Four nested compression springs sit in a can and help a robot's shoulder; this part closes the can's mouth and takes their push. Heights count outward from the mouth.
- Can: bore Ø286, flange Ø364 with four flats 324 apart, four M16 threads on Ø324 at 45°.
- Springs, outside diameters 276, 226, 184 and 148 mm. The outermost ends at 10. The piston's seats step 3 mm toward the mouth from each spring to the next one inward, and all four must have the same length.
- Together they push with 16 to 23.7 kN, at every swing of the arm.
- A guide tube for the 40 mm rod is pressed in from inside: seat Ø56, shoulder Ø62 at -12.
- Air must pass as the piston moves.
- 3,000 a year.

Equal spring lengths mean that my seats have to follow the piston's, so they lie at 10, 13, 16 and 19 mm. Each recess is 2 mm wider than its spring, and its step keeps the spring centred.

The plate is 32 mm thick, which leaves 13 mm behind the innermost seat. Ductile iron bears the pulsing load, and a flat sand casting gives the steps and the hub near their final shape. The four screws share the push, 23.7 / 4 = 5.9 kN each. The springs never go slack: whoever undoes these screws outside a press has at least 16 kN throwing the plate off, and a plain plate would give no hint of it. So the pattern puts raised letters on the outer face, 10 mm high and 1 mm proud, in two lines between the vents and the screws: "SPRING LOAD 24 kN" and "OPEN ONLY IN A PRESS". Cast letters can't peel off as a label would.

The rod's side load comes in through the guide tube, so its seat needs length. A hub about 105 mm across reaches 12 mm into the can and makes the seat 44 mm long. The seat and the 285.8 mm spigot are milled in one set-up, which keeps the rod in line with the can. The outline follows the can's flange. Four 6 mm holes through the hub let the air in and out.

The model, in build123d:

```python
"""Balancer plate."""

import math
from collections import namedtuple
from build123d import *

X, Y, Z = Vector(1, 0, 0), Vector(0, 1, 0), Vector(0, 0, 1)
STOCK = 4  # machining stock on the castings
DRAFT = 1.5
LEAD_IN = 0.5  # chamfer at the mouth of a bore
SEAL_LEAD, SEAL_LEAD_ANGLE = 2, 20  # the cone of a bore that an O-ring or a lip seal enters
SPIGOT_PLAY = 0.2  # between two castings
EDGE_RUN_OUT = 0.5
SEAT_STOCK = 2  # what a spot face takes off the cast skin
PITCH = {4: 0.7, 5: 0.8, 6: 1, 8: 1.25, 10: 1.5, 12: 1.75, 14: 2, 16: 2, 20: 2.5}
CLEARANCE = {4: 4.5, 5: 5.5, 6: 6.6, 8: 9, 10: 11, 12: 13.5, 16: 17.5, 20: 24}


def evenly(count, first=0.0):
    return tuple(first + 360 * k / count for k in range(count))


CAN_MOUTH = 286
CAN_CIRCLE = 324
CAN_FLANGE_R, CAN_FLATS, CAN_PLATE_T = 182, 324, 32  # flange and plate are round with four flats, and a screw in each corner
SPRINGS = {"Outer": (20, 276, 6, 860), "Second": (16, 226, 7.5, 895), "Third": (13, 184, 9, 880), "Inner": (11, 148, 11.5, 710)}  # wire, outside, active coils, free length
SPRING_RECESS, SPRING_STEP, PLATE_PARTING = 10, 3, 15  # each spring has its own step on the piston and in the plate
ROD_GUIDE_SEAT = 56
PLATE_HUB_D = 110
PLATE_HUB_Z = -12
WARNING = {90: "SPRING LOAD 24 kN", 70: "OPEN ONLY IN A PRESS"}  # cast on the outer face, each line at its y
LETTER_SIZE, LETTER_RISE = 14, 1  # capitals of this font size are 10 high


def facing(point, way, across=None):
    """The place at a point whose z runs along way."""
    way = Vector(way).normalized()
    across = across or (Y if abs(way.X) > 0.01 and abs(way.Y) < 0.01 else Z if abs(way.X) > 0.01 else X)
    return Plane(origin=point, x_dir=across, z_dir=way).location


def point(place, *xyz):
    return (place * Pos(*xyz)).position


def polar(radius, angle):
    return radius * math.cos(math.radians(angle)), radius * math.sin(math.radians(angle))


def circle_of(place, diameter, angles, z=0):
    return [point(place, *polar(diameter / 2, a), z) for a in angles]


def oblong(u0, u1, v0, v1, radius=0):
    (u0, u1), (v0, v1) = sorted((u0, u1)), sorted((v0, v1))
    return [(u0, v0, radius), (u1, v0, radius), (u1, v1, radius), (u0, v1, radius)]


def centred(width, height, radius=0, u=0, v=0):
    return oblong(u - width / 2, u + width / 2, v - height / 2, v + height / 2, radius)


def outline(corners):
    """A closed sketch through (u, v) or (u, v, corner radius)."""
    with BuildSketch() as sketch:
        Polygon(*[c[:2] for c in corners], align=None)
        for u, v, *radius in corners:
            if any(radius):
                fillet(sketch.vertices().sort_by_distance((u, v, 0))[0], radius[0])
    return sketch.sketch


def turned(profile, way=Z, through=(0, 0, 0)):
    """A profile of (radius, height) revolved about an axis."""
    with BuildPart() as body:
        revolve(Plane.XZ * outline(profile), Axis.Z)
    return facing(through, way) * body.part


def sleeve(bore, outside, z0, z1, way=Z, through=(0, 0, 0)):
    return turned(oblong(bore / 2, outside / 2, z0, z1), way, through)


def block(corners, axis, start, end, draft=0, edge=0):
    """An outline in (y, z), (x, z) or (x, y), drawn along that axis from start to end, with draft and a rounded far edge."""
    plane, sense = {"x": (Plane.YZ, 1), "y": (Plane.XZ, -1), "z": (Plane.XY, 1)}[axis]
    way = plane.z_dir * sense * math.copysign(1, end - start)
    face = (plane.offset(sense * start) * outline(corners)).face()
    with BuildPart() as body:
        extrude(face if face.normal_at().dot(way) > 0 else -face, abs(end - start), taper=draft)
        if edge:
            fillet(body.faces().sort_by(Axis((0, 0, 0), way))[-1].edges(), edge)
    return body.part


def parted(corners, axis, parting, reach):
    """An outline drawn both ways from a parting, with draft."""
    return block(corners, axis, parting, parting + reach, DRAFT) + block(corners, axis, parting, parting - reach, DRAFT)


Cut = namedtuple("Cut", "kind name way spots d depth inner sealed", defaults=(0, False))


def lead_in(sealed):
    """The width and the length of a bore's chamfer."""
    return (SEAL_LEAD * math.tan(math.radians(SEAL_LEAD_ANGLE)), SEAL_LEAD) if sealed else (LEAD_IN, LEAD_IN)


def faced(name, way, spots, d, inner=0, high=STOCK + 1):
    return Cut("face", name, way, spots, d, high, inner)


def drilled(name, way, spots, screw, depth):
    return Cut("drill", name, way, spots, CLEARANCE[screw], depth)


def rim_of(cut, away):
    """The outline of a broken edge, moved so far off the metal."""
    with BuildSketch() as rim:
        add(outline(cut.d)) if isinstance(cut.d, list) else Circle(cut.d / 2)
        offset(amount=-away if cut.inner else away, kind=Kind.INTERSECTION)
    return rim.face()


def drill_point(d):
    return d / 2 / math.tan(math.radians(59))


def edge_room(cut):
    high = cut.depth + EDGE_RUN_OUT
    rim = rim_of(cut, -cut.depth if cut.inner else EDGE_RUN_OUT)
    rim = rim if rim.normal_at().Z > 0 else -rim
    with BuildPart() as room:
        if cut.inner:
            extrude(-rim, high, taper=45)
        else:
            extrude(Pos(0, 0, -high) * rim, high)
            extrude(Pos(0, 0, -high) * rim, high, taper=45, mode=Mode.SUBTRACT)
    return room.part


def cutter(cut):
    """The room that one spot of a feature takes."""
    if cut.kind == "pad":
        return block(centred(*cut.d, 10), "z", 0, cut.depth)
    if cut.kind == "edge":
        return edge_room(cut)
    r, h = cut.d / 2, cut.depth
    if cut.kind == "flank":  # an upright face that looks toward -y, cut by the mill's side
        return block(oblong(-r, r, -STOCK, 0), "z", 0, h)
    if cut.kind == "face":
        return sleeve(0, cut.d, 0, h)
    if cut.kind in ("spigot", "ring", "back"):
        return sleeve(cut.inner, cut.d, 0, h)
    if cut.kind == "bore":
        wide, long = lead_in(cut.sealed)
        return turned([(0, -h), (r, -h), (r, -long), (r + wide, 0), (0, 0)])
    if cut.kind == "tap":
        core, deep = cut.d - PITCH[cut.d], h + 2 * PITCH[cut.d]
        return turned([(0, -deep - drill_point(core)), (core / 2, -deep), (core / 2, -h), (r, -h), (r, 1), (0, 1)])
    return turned([(0, -h - drill_point(cut.d)), (r, -h), (r, 1), (0, 1)])


def machine(cuts):
    """Takes the features from the part that is being built."""
    for last in (False, True):
        rooms = [facing(spot, cut.way) * room for cut in cuts if (cut.kind in ("drill", "tap", "edge")) == last for room in [cutter(cut)] for spot in cut.spots]
        if rooms:
            add(rooms, mode=Mode.SUBTRACT)


CAN_PLATE_JIG = [drilled("plate screws", Z, circle_of(Pos(0, 0, CAN_PLATE_T), CAN_CIRCLE, evenly(4, 45)), 16, CAN_PLATE_T + 8),
                 Cut("drill", "tooling holes", Z, circle_of(Pos(0, 0, CAN_PLATE_T), CAN_CIRCLE, evenly(4, 55)), 6, CAN_PLATE_T + 6),
                 Cut("drill", "vents", Z, circle_of(Pos(0, 0, CAN_PLATE_T), 84, evenly(4)), 6, CAN_PLATE_T - PLATE_HUB_Z + 6)]
CAN_SCREW_SEATS = faced("screw seats", Z, circle_of(Location(), CAN_CIRCLE, evenly(4, 45), CAN_PLATE_T - SEAT_STOCK), 28, CLEARANCE[16], SEAT_STOCK + 1)
SPRING_SEATS = [Cut("ring", "spring seat", -Z, [Z * (SPRING_RECESS + k * SPRING_STEP)], outside + 2, STOCK + 2 if k else 16, max(outside - 60, PLATE_HUB_D)) for k, (_, outside, _, _) in enumerate(SPRINGS.values())]
CAN_PLATE_FACES = [faced("hub face", -Z, [Z * PLATE_HUB_Z], PLATE_HUB_D, 44), Cut("ring", "spigot end", -Z, [Z * -5], CAN_MOUTH + 10, STOCK + 1, CAN_MOUTH - 30)]
CAN_PLATE_PILOTS = [Cut("spigot", "pilot", -Z, [(0, 0, 0)], 2 * CAN_FLANGE_R + 8, 6, CAN_MOUTH - SPIGOT_PLAY),
                    Cut("bore", "guide seat", -Z, [Z * PLATE_HUB_Z], ROD_GUIDE_SEAT, CAN_PLATE_T - PLATE_HUB_Z + 0.5, 44)]


def can_plate_skin():
    t, r, hub = CAN_PLATE_T, CAN_FLANGE_R, PLATE_HUB_Z - STOCK
    inside = [(24, hub), (52, hub), (54, PLATE_PARTING), (71, PLATE_PARTING), (72, 12), (89, 12), (90, 9), (110, 9), (111, 6), (134, 6), (136, -5 - STOCK)]
    with BuildPart() as plate:
        add(turned([*inside, (146, -5 - STOCK), (147, -STOCK), (r - 0.6, -STOCK), (r, PLATE_PARTING), (r - 0.6, t), (24, t), (23, PLATE_PARTING)]))
        add(parted(centred(CAN_FLATS, CAN_FLATS), "z", PLATE_PARTING, t + 1), mode=Mode.INTERSECT)
        fillet(plate.faces().sort_by(Axis.Z)[-1].outer_wire().edges(), 4)
        with BuildSketch(Plane.XY.offset(t - 1)):  # the letters are rooted 1 mm deep in the plate
            for y, line in WARNING.items():
                with Locations((0, y)):
                    Text(line, LETTER_SIZE, font_style=FontStyle.BOLD)
        extrude(amount=1 + LETTER_RISE)
    return plate.part


with BuildPart() as plate:
    add(can_plate_skin())
    machine(CAN_PLATE_JIG + CAN_PLATE_FACES + CAN_PLATE_PILOTS + SPRING_SEATS + [CAN_SCREW_SEATS])

result = plate.part
```
